A spraying robot carries its liquid in 5 litre plastic pressure bottles, and each needs a seat on the front beam that holds it firmly on rough ground yet frees it by hand, without tools. With the bottle's axis on the beam's flat top as datum, the beam reaches from y = -40 to 60 mm, M6 threads lie at x = ±38 and y = -15 and 35 mm, and a deck edge at the same height limits the room to 125 mm behind the axis. The bottle is 172 mm across, with a flat foot whose edge is rounded by 10 mm, though blown bottles can come out 1.5 mm smaller; plan for 100 N of weight, some 340 N more when someone works its hand pump at 3 bar, spilled chemical, and ten holders a year.

A bottle whose diameter varies needs a seat that closes on it. The holder is a cup with a 12 mm floor and a 3.3 mm wall, and its upper wall, 4 mm thick, is a clamp band.

A 2 mm level cut frees the band from the cup over more than half its round, and a 6 mm slit opens it at the back. Closing the slit takes 6 / 3.14 = 1.9 mm off the diameter, enough for the smallest bottle. Two lugs take an M5 thumb screw and a trapped nut, so no tool is needed.

Cup, band and nut pocket come out in one piece from nylon powder, with no mould for ten a year. Four 6.6 mm holes have recesses 5.5 mm deep, which keep washers and screw heads below the bottle. A 10 mm drain ahead of the beam lets spills out. The foot is flat out to 172 / 2 - 10 = 76 mm from the axis, so a drain centred at y = -68 mm would end at 73 mm, 3 mm short of the flat's edge, and the bottle would cover it. The drain's centre therefore lies at y = -78 mm, where the hole reaches out to 83 mm and opens into the gap under the foot's rounded edge. Three outside ridges and a low nose at the back complete the shape.

The part in CadQuery (millimetres):

```python
"""Bottle holder. A cup whose upper wall is cut free as a band, and drawn onto the bottle's foot by a thumb screw in a trapped nut."""

from math import cos, radians

import cadquery as cq

LARGE_6 = (18, 6.4, 1.6)
BOTTLE_D = 172
HOLDER_FLOOR = 12
HOLDER_H = 66
HOLDER_WALL = 4
HOLDER_SCREWS, HOLDER_RECESS = [(x, y) for x in (-38, 38) for y in (-15, 35)], 5.5
HOLDER_RIDGES = (34, 44, 54)

CLAMP_Y, CLAMP_Z, CLAMP_HALF, BAND_Z, BAND_ROOT = BOTTLE_D / 2 + 15, 46, 13, 28, -20
CLAMP_SLIT = 6
CLAMP_NUT = (5, 8, 4.7)

STANDING = (True, False, False)

r = BOTTLE_D / 2 + 0.1

profile = (
    cq.Sketch()
    .polygon([
        (0, 0), (r + 8, 0), (r + 10, 2), (r + 10, HOLDER_FLOOR - 2),
        (r + HOLDER_WALL, HOLDER_FLOOR + 3), (r + HOLDER_WALL, HOLDER_H), (0, HOLDER_H), (0, 0),
    ])
    .vertices(cq.selectors.NearestToPointSelector((r + 10, HOLDER_FLOOR - 2, 0)))
    .fillet(2)
    .reset()
    .vertices(cq.selectors.NearestToPointSelector((r + HOLDER_WALL, HOLDER_FLOOR + 3, 0)))
    .fillet(3)
    .reset()
)
cup = cq.Workplane("XZ").placeSketch(profile).revolve(360, (0, 0, 0), (0, 1, 0))

for z in HOLDER_RIDGES:
    cup = cup.union(cq.Workplane("XY", origin=(0, 0, z)).circle(r + HOLDER_WALL + 0.8).extrude(3))

foot = (
    cq.Workplane("XY")
    .polyline([(-70, 60), (70, 60), (52, 118), (-52, 118)])
    .close()
    .extrude(HOLDER_FLOOR - 2)
    .edges("|Z and >Y")
    .fillet(16)
)
clamp = (
    cq.Workplane("XY", origin=(0, r - 5, BAND_Z))
    .box(2 * CLAMP_HALF, CLAMP_Y + 10 - (r - 5), HOLDER_H - BAND_Z, centered=STANDING)
    .edges("|Z")
    .fillet(3)
)
cup = cup.union(foot).union(clamp)

bottle = (
    cq.Workplane("XZ")
    .polyline([
        (0, HOLDER_FLOOR), (r + 0.7, HOLDER_FLOOR), (r + 0.7, BAND_Z - 2), (r, BAND_Z),
        (r, HOLDER_H - 1.5), (r + 1.5, HOLDER_H), (0, HOLDER_H),
    ])
    .close()
    .revolve(360, (0, 0, 0), (0, 1, 0))
)
slit = cq.Workplane("XY", origin=(0, r - 5, BAND_Z)).box(
    CLAMP_SLIT, CLAMP_Y + 10 - (r - 5), HOLDER_H - BAND_Z, centered=STANDING
)
band = cq.Workplane("XY", origin=(0, BAND_ROOT, BAND_Z - 2)).box(
    2 * r + 20, CLAMP_Y + 10 - BAND_ROOT, 2, centered=STANDING
)
screw = cq.Workplane("YZ", origin=(-CLAMP_HALF, CLAMP_Y, CLAMP_Z)).circle(5.5 / 2).extrude(2 * CLAMP_HALF)
nut = (
    cq.Workplane("YZ", origin=(CLAMP_HALF - 5, CLAMP_Y, CLAMP_Z))
    .polygon(6, (CLAMP_NUT[1] + 0.2) / cos(radians(30)))
    .extrude(5)
)
cup = cup.cut(bottle).cut(slit).cut(band).cut(screw).cut(nut)

cup = (
    cup.copyWorkplane(cq.Workplane("XY", origin=(0, 0, HOLDER_FLOOR)))
    .pushPoints(HOLDER_SCREWS)
    .cboreHole(6.6, LARGE_6[0] + 1, HOLDER_RECESS)
    .pushPoints([(0, -78)])
    .hole(10)  # drain, open under the rounded edge of the bottle's foot
)

result = cup
```
